We need the coil for one tooth of a drone motor's stator. Six teeth in each motor take this hand of winding, so 18,000 a year.

Take the motor's axis as datum, with the tooth along +x. The coated tooth is 3.8 mm wide and 12.3 mm long along the axis. Wire may lie between 11.4 mm radius and the shoe at 19.1 mm. Neighbouring teeth stand 30° to either side, one with an equal coil and one with its mirror image, and cooling air must pass between. End turns may rise 4 mm past the bare 11.9 mm stack at each end, but only 2.7 mm at the lower end inside 14 mm radius, where the airframe's screws come up below. Both wire ends must leave at the lower end, where the links run. Seen from the shoe, with the lower end down, the wire runs clockwise from its start.

Four coils in series make a phase, joined in delta. The tooth's peak flux is 61 µWb, with seven pole pairs and a distribution factor of 0.97; the motor should turn at 420 rpm/V. Phase current is 15 A rms at full throttle, with the winding near 110 °C.

The speed fixes the turns. 420 rpm/V is 0.0227 V s, and 0.0227 / (7 x 4 x 0.97 x 61e-6) = 13.7, so 14.

The wire is enamelled copper of 0.8 mm, wound on the tooth. Nine turns run outward from the yoke to the shoe, and five come back on top. The second layer stops at 14.4 mm radius because the slot narrows inward. There about 0.5 mm stays open between neighbouring coils for air; two turns further in they would collide.

With whole turns in both layers, start and finish come out at the same end, on opposite flanks, each 0.6 mm clear of the stack. The outer end turns rise 3.5 mm, inside the 4 mm allowed. Inside 14 mm radius only the first layer crosses the lower end, and it rises 2.7 mm, which is all that the screws leave.

A mean turn of 40 mm gives 0.56 m of wire and 0.019 ohm, so 15² x 0.019 = 4.3 W a coil when cold. At 110 °C copper has 1.35 times the resistance, which makes 5.8 W a coil at full throttle.

CAD program (FreeCAD, mm):

```python
"""Stator coil."""

import FreeCAD as App
import Part
from FreeCAD import Vector

SHEET_T, SHEETS = 0.35, 34
STACK = SHEETS * SHEET_T
TOOTH_W = 3.4
SHOE_R = 19.3
COAT_T = 0.2
WIRE_D, WIRE_PITCH = 0.8, 0.85
TURNS = (9, 5)  # first and second layer
ENAMEL = (WIRE_PITCH - WIRE_D) / 2  # with the varnish; the wire is drawn at its copper size
WIRE_SIDE = TOOTH_W / 2 + COAT_T + ENAMEL + WIRE_D / 2  # from the tooth's middle to the first layer
WIRE_END = 2.25  # from the stack's face to the crown of the first layer
OUTER_TURN = SHOE_R - COAT_T - ENAMEL - WIRE_D / 2
TAIL = 0.6  # both ends stand so far out of the stack


def coil_wire():
    """The wire round the tooth on +x: up one flank and down the other, out to the shoe in the first layer and back in the second."""
    first, second = TURNS
    passes = [(OUTER_TURN - (first - 1 - k // 2) * WIRE_PITCH, 0) for k in range(2 * first)] + [(OUTER_TURN - (k + 1) // 2 * WIRE_PITCH, 1) for k in range(2 * second)]
    places = [Vector(radius, (WIRE_SIDE + layer * WIRE_PITCH) * (1 if k % 2 else -1), 0) for k, (radius, layer) in enumerate(passes)]
    edges = []
    start = places[0] - Vector(0, 0, TAIL)
    for k, (here, there) in enumerate(zip(places, places[1:])):
        bend_r = (there - here).Length / 2
        way, beyond = -1 if k % 2 else 1, WIRE_END + passes[k + 1][1] * WIRE_PITCH - bend_r
        level = Vector(0, 0, STACK / 2 + way * (STACK / 2 + beyond))
        crown = (here + there) * 0.5 + level + Vector(0, 0, way * bend_r)
        edges.append(Part.LineSegment(start, here + level).toShape())
        start = there + level
        edges.append(Part.Arc(here + level, crown, start).toShape())
    edges.append(Part.LineSegment(start, places[-1] - Vector(0, 0, TAIL)).toShape())
    return Part.Wire(edges), places[0] - Vector(0, 0, TAIL)


wire, wire_start = coil_wire()
profile = Part.Wire([Part.Circle(wire_start, Vector(0, 0, 1), WIRE_D / 2).toShape()])
coil = wire.makePipeShell([profile], True, False)

result = coil
Part.show(result)
```
